- Closes the back of a mower deck, so that grass and stones can't fly out toward the rear.
- Datum: x to the left, y rearward, z up from the ground, with the deck in its middle position; mm.
- Deck plate above: underside at z 145. Its rear edge runs through (-371, 516), (-280, 613), (-40, 613), (90, 707) and (374, 707).
- Right end: meets a side wall with its inner face at x -371, ending at y 516.
- Left end: the discharge opening begins here and must stay free.
- Blades: circles of 370 mm round (179, 514) and (-179, 402). Their underside is at z 101, and the bolt heads reach down to z 92.
- Behind: caster wheels swing forward to y 714.
- Blade tips run at 64 m/s. Wet, abrasive. 40 a year.

One strip bent three times follows the deck's edge from the side wall to the discharge opening. That saves the welds which separate plates would need at the corners.

I use 3 mm S235, laser cut, bent, MIG welded under the deck plate and powder coated with it. Its outer face is flush with the plate's edge. The left blade comes closest: its circle reaches y 699 and the skirt's inner face is at y 704, so 5 mm remain. Behind the skirt there are 7 mm to the casters.

The strip is 54 mm high, from the plate's underside at z 145 to z 91. Its lower edge is 10 mm below the blades and just covers their bolt heads. The left end stops at x 370, 4 mm short of the plate's corner. Whether 3 mm holds a stone at 64 m/s is to be tested.

The model, in OpenSCAD:

```openscad
// Rear skirt.

$fn = 96;

PLATE = 3;
DECK_Z = 148;
DECK_LOW_Z = 91;
DECK_REAR = [[-371, 516], [-280, 613], [-40, 613], [90, 707], [374, 707]];

// Unit normal of the run from p to q, on its fore side
function fore(p, q) = [q.y - p.y, p.x - q.x] / norm(q - p);

// Arc around the bend at q, at a depth into the sheet; the inside radius is PLATE
function bend(p, q, s, depth) =
    let (
        a = fore(p, q),
        b = fore(q, s),
        radius = cross(a, b) < 0 ? 2 * PLATE : -PLATE,  // positive when the centre is on the fore side
        centre = q + radius * (a + b) / (1 + a * b),
        start = atan2(a.y, a.x),
        turn = atan2(cross(a, b), a * b),
        steps = ceil(abs(turn) * $fn / 360)
    )
    [for (i = [0 : steps])
        let (angle = start + turn * i / steps)
        centre + (depth - radius) * [cos(angle), sin(angle)]];

// One side of the bent sheet, from end to end
function side(line, depth) =
    let (n = len(line) - 1)
    [
        line[0] + depth * fore(line[0], line[1]),
        for (i = [1 : n - 1]) each bend(line[i - 1], line[i], line[i + 1], depth),
        line[n] + depth * fore(line[n - 1], line[n])
    ];

function reversed(points) = [for (i = [len(points) - 1 : -1 : 0]) points[i]];

module skirt(line) {
    translate([0, 0, DECK_LOW_Z])
        linear_extrude(DECK_Z - PLATE - DECK_LOW_Z)
            polygon(concat(side(line, 0), reversed(side(line, PLATE))));
}

skirt([
    DECK_REAR[0] + [0.1, 0],
    DECK_REAR[1],
    DECK_REAR[2],
    DECK_REAR[3],
    DECK_REAR[4] - [4, 0]
]);
```
